A drone measures its height with an infrared emitter and receiver, each behind its own window in the belly. One design serves both.

Requirements, from the belly's outer face (z 0, positive inward) and the hole's axis:
- The belly is 0.9 mm thick, with a 6.5 mm round hole.
- The sensor's barrel, 3.6 mm across, ends at z 1.6 on the same axis, and must not be touched.
- A camera body 5 mm square stands inside the belly, its centre 7.2 mm from the axis.
- Must pass infrared, look black, and keep out dust and splashes.
- Must not stand out of the belly, which may be set down on rough ground. The drone's feet hold this face 11 mm above their soles.
- Must not be pushed out by a knock from inside, or in by a fingertip.
- -10 to 40 °C.
- Two per drone: 2,000,000 a year.

Black polycarbonate that passes infrared does the optical job without a coating, and it moulds to a polished face.

The window goes in from inside. Its body is 6.36 mm across, which leaves 0.14 mm in the hole for adhesive. A flange 7.76 mm across and 1 mm thick lies on the inner face of the belly. It keeps the window from falling outward, gives the bond its area, and still clears the camera body by 0.8 mm.

The outer face is a shallow dome. Its middle lies 0.05 mm behind the belly's surface and its edge 0.55 mm behind, so flat ground does not touch it. Grit under the feet does not reach it either. A stone that stands more than 11 mm high still can, and may scratch the bare polycarbonate. The optical part is 1.25 mm thick in the middle. Behind it a recess about 4 mm wide lets the barrel reach in, 0.3 mm short of the window. The gate sits on the flange, away from the light's path.

CAD program (CadQuery, mm):

```python
"""Infrared window."""

import math
import cadquery as cq

WALL = 0.9
WINDOW_D = 6.5
BOND_PLAY = 0.14


def make_infrared_window():
    radius = (WINDOW_D - BOND_PLAY) / 2

    # Spherical face, level at the axis and rising to the rim
    rise = 0.55 - 0.05
    lens_radius = (radius**2 + rise**2) / (2 * rise)
    half_angle = math.asin(radius / lens_radius) / 2
    arc_middle = (
        lens_radius * math.sin(half_angle),
        0.05 + lens_radius * (1 - math.cos(half_angle)),
    )

    return (
        cq.Workplane("XZ")
        .moveTo(0, 0.05)
        .threePointArc(arc_middle, (radius, 0.55))
        .lineTo(radius, WALL)
        .lineTo(radius + 0.7, WALL)
        .lineTo(radius + 0.7, WALL + 1)
        .lineTo(radius - 1, WALL + 1)
        .lineTo(radius - 1.2, 1.3)
        .lineTo(0, 1.3)
        .close()
        .revolve(360, (0, 0, 0), (0, 1, 0))
    )


result = make_infrared_window()
```
